A drone's leg is screwed under the lower of two hub plates, and bends that plate when it lands. Design the piece that stands above the leg, between the plates, and brings the upper one into play. The plates are 3 thick and 35 apart.

Datum: the lower plate's top face, over the leg, with X outboard. Two M3 screws at x = ±9 come from above, go through the plate and into the leg's fitting. Their heads are 5.5 across. The upper plate has two 3.4 holes at y = ±4, on x = 0. A panel's eye, 10.6 across, stands beside the piece at (-0.5, 13.5) or its mirror image.

The leg brings 22.5 N m about Y in a 3 g landing. Each aircraft has four, so 600 a year.

If the whole 22.5 N m goes into the plates as a couple, 38 mm between their middles, the upper plate pushes with 592 N. That bends an upright 30 tall above its foot: 592 x 30 = 17.8 N m. A column 8 x 15 has a section modulus of 160 mm³ and sees 111 MPa, which 7075-T6 takes with a wide margin for harder landings.

The shape is an inverted T. Its foot is 26 long and 5 thick, with two 3.4 holes for the leg's screws. The blend between foot and column has a radius of 2.1, which just clears the screw heads. The width of 15 leaves 0.7 to the panel's eye on either side. Two M3 threads in the column's top take the upper plate's screws.

The outline is the same all through, so it is milled lying flat, faced to width, and drilled and tapped in a jig.

The model, in build123d:

```python
"""Leg stay. Stands between the hub plates over a leg root and shares two of its screws, so that both plates take the leg's moment."""

import math
from build123d import *

M3 = 3
M3_CLEAR = 3.4
M4 = 4
PITCH = {M3: 0.5, M4: 0.7}
TAP_DEPTH = 7
LOWER_Z, HUB_GAP = 506, 35
SPACER_R = 108
SKID_X = 278
PAD_D = 28
LEG_LEAN = 20.5
LEG_Y = 40.5
SKID_Z = PAD_D / 2
LEG_LENGTH = (LOWER_Z - SKID_Z) / math.cos(math.radians(LEG_LEAN))
ROOT_X = SKID_X - LEG_LENGTH * math.sin(math.radians(LEG_LEAN))
SPACER_AT = (SPACER_R * math.cos(math.radians(30)), SPACER_R * math.sin(math.radians(30)))
ROOT_HOLES = [(-9, 0), (9, 0), (SPACER_AT[0] - ROOT_X, LEG_Y - SPACER_AT[1]), (SPACER_AT[0] - ROOT_X, SPACER_AT[1] - LEG_Y)]  # the holes in the leg's fitting; the stay shares the first two
STAY_LENGTH, STAY_WIDTH, STAY_FOOT, STAY_COLUMN, STAY_BLEND, STAY_TOP_Y = 26, 15, 5, 8, 2.1, 4
BASE = (Align.CENTER, Align.CENTER, Align.MIN)
UP = (0, 0, 1)
DOWN = (0, 0, -1)
SIDES = (1, -1)


def drilled(at, way, d, depth):
    with Locations(Plane(at, z_dir=way)):
        Cylinder(d / 2, depth, align=BASE, mode=Mode.SUBTRACT)


def tapped(at, way, depth=TAP_DEPTH, d=M3, spare=3):
    """A blind thread, with its core hole some pitches deeper."""
    drilled(at, way, d, depth)
    drilled(at, way, d - PITCH[d], depth + spare * PITCH[d])


def near(sketch, *points):
    return [sketch.vertices().sort_by_distance((*p, 0))[0] for p in points]


with BuildPart() as stay:
    with BuildSketch(Plane.XZ) as side:
        Rectangle(STAY_LENGTH, STAY_FOOT, align=(Align.CENTER, Align.MIN))
        Rectangle(STAY_COLUMN, HUB_GAP, align=(Align.CENTER, Align.MIN))
        fillet(near(side, *[(s * STAY_COLUMN / 2, STAY_FOOT) for s in SIDES]), STAY_BLEND)
    extrude(amount=STAY_WIDTH / 2, both=True)
    for x, y in ROOT_HOLES[:2]:
        drilled((x, y, 0), UP, M3_CLEAR, STAY_FOOT)
    for s in SIDES:
        tapped((0, s * STAY_TOP_Y, HUB_GAP), DOWN)

result = stay.part
```
